Where the robot's cables come up through its turning base joint, they must be held so that all the twist stays below. Your part carries the clamp. Measure from the joint's vertical axis and from the floor of the well round it.

The clamp holds a 40 mm bundle on the axis. It needs a flat upright face 23 mm behind the axis, with its middle 34 mm above the floor, and an M6 thread at that height, 29 mm to the right. The floor has two M6 threads 76 mm behind the axis, one 34 mm to the right and one 6 mm to the left. Round the axis is a 110 mm opening with a seal and, inside it, the end of a 90 mm sleeve that turns; both lie 1 mm below the floor and must not be touched. Allow for a pull of 200 N in any direction. Indoors, in a casting's well that is open at the top; 3,000 a year.

One bend gives both faces, so this is an angle of 6 mm S235, laser-cut, bent, tumbled and zinc plated.

The foot is 64 × 64 mm. Its front part reaches over the opening, because the clamp sits nearer the axis than the opening's edge. Being flat underneath, it passes 1 mm above the seal and the sleeve. The leg is 48 mm high, which leaves 14 mm above the clamp's thread.

At 6 mm the leg takes the M6 thread directly, without a loose nut. The thickness also serves the overhang: 200 N upward on the bundle, 76 mm from the screws, gives 15 N·m and about 50 MPa across the screw holes. The inner bend radius is 9 mm, one and a half times the sheet.

The model, in CadQuery:

```python
"""Cable bracket, where it stands in the robot: x is forward and y to the left of the joint's axis, and z is up, with the well's floor at z = 360 (WELL_Z)."""

import cadquery as cq

CLEAR = 6.6  # M6
BRACKET_T = 6
WELL_Z = 360
CABLE_BRACKET_SCREWS = [(-76, -34), (-76, 6)]
CLIP_D, CLIP_AT = 40, (-23, 0, 394)
CLIP_SCREW = (CLIP_AT[1] - CLIP_D / 2 - 9, CLIP_AT[2])  # M6, tapped through the leg

t, (y0, y1), foot, leg = BRACKET_T, (-46, 18), 64, 48
bend = 2.5 * t

result = (
    cq.Workplane("XZ", origin=(CLIP_AT[0], y1, WELL_Z))
    .moveTo(-foot, 0)
    .lineTo(-bend, 0)
    .tangentArcPoint((bend, bend))
    .lineTo(0, leg)
    .lineTo(-t, leg)
    .lineTo(-t, bend)
    .tangentArcPoint((t - bend, t - bend))
    .lineTo(-foot, t)
    .close()
    .extrude(y1 - y0)
    .faces("<X").edges("|Z").fillet(6)
    .faces(">Z").edges("|X").fillet(6)
    .copyWorkplane(cq.Workplane("XY", origin=(0, 0, WELL_Z + BRACKET_T)))
    .pushPoints(CABLE_BRACKET_SCREWS)
    .hole(CLEAR)
    .copyWorkplane(cq.Workplane("YZ", origin=(CLIP_AT[0], 0, 0)))
    .pushPoints([CLIP_SCREW])
    .hole(6)
)
```
